A wall-saw carrier runs on a floor rail 2,700 mm long. Three of these parts, end to end, carry the rail above the floor.

From the part's centre:

- Sleepers 30 mm high stand under the ends. Their M8 threads are 24 mm to either side and 405 mm along.
- Profile rail, 23 mm wide and 22 mm high, on the centre line: M6 screws every 60 mm, from -420 to 420 mm.
- Rack, 16 mm wide, 62 mm to one side: six M5 screws from below at 135 mm pitch.
- End stop, 18 x 30 mm, 41 mm to the same side and 435 mm along: two M6 screws 14 mm apart.
- The carrier passes 3.5 mm above the top face, out to 44 mm on either side.
- Up to 3.3 kN of uplift at mid-span.

Damp concrete floor. Three a year.

Rack and stop lie to one side of the rail, and a width of 170 mm takes them with 15 mm beyond the rack. The length is a third of the rail's, 900 mm.

I use 9.53 mm S235 plate. It offers the M6 rail screws up to 1.6 diameters of thread. Against uplift the sleeper screws hold it, 810 mm apart: 3.3 kN in the middle makes 670 N·m. To bend as one with the rail, the plate would need 4.6 kN of shear at each M6 screw, whose friction holds only about 2 kN. So I count rail and plate as two beams that slip on each other, which puts roughly 100 MPa in the plate; S235 yields at 235 MPa.

The carrier clears the top by only 3.5 mm, so the M8 screws into the sleepers are countersunk. The rack's holes are 5.5 mm clearance holes, because its screws come from below, where the sleepers leave 30 mm.

Only one plate carries the rack and two carry stops, but all three get every hole, so any plate fits any place. They are laser cut, drilled, tapped and zinc plated.

The part in FreeCAD (millimetres):

```python
"""Bed plate."""

import FreeCAD as App
import Part
from FreeCAD import Vector

SIDES = (-1, 1)
PLATE = 9.53
CLEAR = {3: 3.4, 4: 4.5, 5: 5.5, 6: 6.6, 8: 9, 10: 11, 12: 13.5}  # ISO 273
BED_W = 170
BED_L = 900
BED_SCREW_X, BED_SCREW_END = 24, 45
RAIL_PITCH = 60
RAIL_SCREWS = range((RAIL_PITCH - BED_L) // 2, BED_L // 2, RAIL_PITCH)
FLOOR_RACK_X, FLOOR_RACK_Y = -62, 0
RAIL_STOP_X = -41
RAIL_STOP_Y = 435
STOP_PITCH = 14
RACK_SCREW_PITCH = 135


def grid(width, height, z=0, centre=(0, 0)):
    return [(centre[0] + i * width / 2, centre[1] + j * height / 2, z) for i in SIDES for j in SIDES]


def row(count, pitch, middle=0):
    return [middle + (k - (count - 1) / 2) * pitch for k in range(count)]


def cut(shape, tool, places):
    return shape.cut([tool.translated(Vector(*place)) for place in places])


def rounded(width, height, radius, thickness):
    box = Part.makeBox(width, height, thickness, Vector(-width / 2, -height / 2, 0))
    corners = [e for e in box.Edges if e.BoundBox.ZLength > thickness / 2]
    return box.makeFillet(radius, corners)


def hole(diameter, depth):
    """A hole down from z = 0."""
    return Part.makeCylinder(diameter / 2, depth, Vector(0, 0, -depth))


def countersunk(size, depth):
    lead = (2.24 * size - CLEAR[size]) / 2
    sink = Part.makeCone(CLEAR[size] / 2, CLEAR[size] / 2 + lead, lead, Vector(0, 0, -lead))
    return hole(CLEAR[size], depth).fuse(sink).removeSplitter()


BED_SCREWS = grid(2 * BED_SCREW_X, BED_L - 2 * BED_SCREW_END, PLATE)

part = rounded(BED_W, BED_L, 2, PLATE)
part = cut(part, countersunk(8, PLATE), BED_SCREWS)
part = cut(part, hole(6, PLATE), [(0, y, PLATE) for y in RAIL_SCREWS] + [(RAIL_STOP_X, y, PLATE) for y in row(2, STOP_PITCH, RAIL_STOP_Y)])
part = cut(part, hole(CLEAR[5], PLATE), [(FLOOR_RACK_X, y, PLATE) for y in row(6, RACK_SCREW_PITCH, FLOOR_RACK_Y)])

result = part.removeSplitter()
Part.show(result)
```
